Inside an off-road carrier's hull, cross members stiffen the floor and hold up a sheet panel of switchgear. Three of them are needed in each vehicle, 30 a year.

Measured from the hull's centre line and the floor's top face:
- The floor is 1.2 mm S235. Under its centre line runs a skid.
- The member ends at two upright 3 mm steel webs, with faces at ±285 mm.
- Each web has a drain notch at the floor, 36 mm long and 12 mm high, where the member meets it. Water must still pass.
- The panel's underside lies at 40 mm height. It is held by M6 screws at ±129 mm, put in from above with no access below. Panel and switchgear weigh under 10 kg.
- Worst load: 5.8 kN upward from the skid at the member's middle, when the vehicle grounds.
- The hull is welded and painted; mud and water may get in.

Grounding decides the section; the switchgear hardly counts. I use S235 angle, 40 x 25 x 3, sawn to 570 mm and turned over. The long leg stands on the floor and the short one makes a level shelf at 40 mm.

Welded down, it works with the floor as its lower flange. With a 60 mm strip of floor counted, its section modulus is 3.3 cm³. With ends built in, 5,800 x 570 / 8 gives 126 MPa; with free ends it would be 252, over the yield of 235. So the end welds matter, and the skid must spread some load to the neighbouring members.

The 3 mm leg meets each web inside the 36 mm notch, and water flows round its end. An open angle also traps no water. Two 8.7 mm holes, centred on the shelf at ±129 mm, take M6 clinch nuts, so the panel screws down from above.

The model, in CadQuery:

```python
"""Panel member, drawn upside down: the shelf's top face, which carries the panel, lies at z = 0, and the leg's foot, which stands on the floor, at z = 40. x = 0 is the hull's centre line."""

import cadquery as cq

INNER_X = 285
MEMBER_W = 25
MEMBER_H = 40
MEMBER_T = 3
FRAME_NUT_HOLE = 8.7
PANEL_SCREW_X = 129

member = (
    cq.Workplane("YZ")
    .polyline([(0, 0), (MEMBER_W, 0), (MEMBER_W, MEMBER_T), (MEMBER_T, MEMBER_T), (MEMBER_T, MEMBER_H), (0, MEMBER_H)])
    .close()
    .extrude(INNER_X, both=True)
)

holes = (
    cq.Workplane("XY")
    .pushPoints([(s * PANEL_SCREW_X, MEMBER_W / 2) for s in (-1, 1)])
    .circle(FRAME_NUT_HOLE / 2)
    .extrude(MEMBER_T)
)

result = member.cut(holes)
```
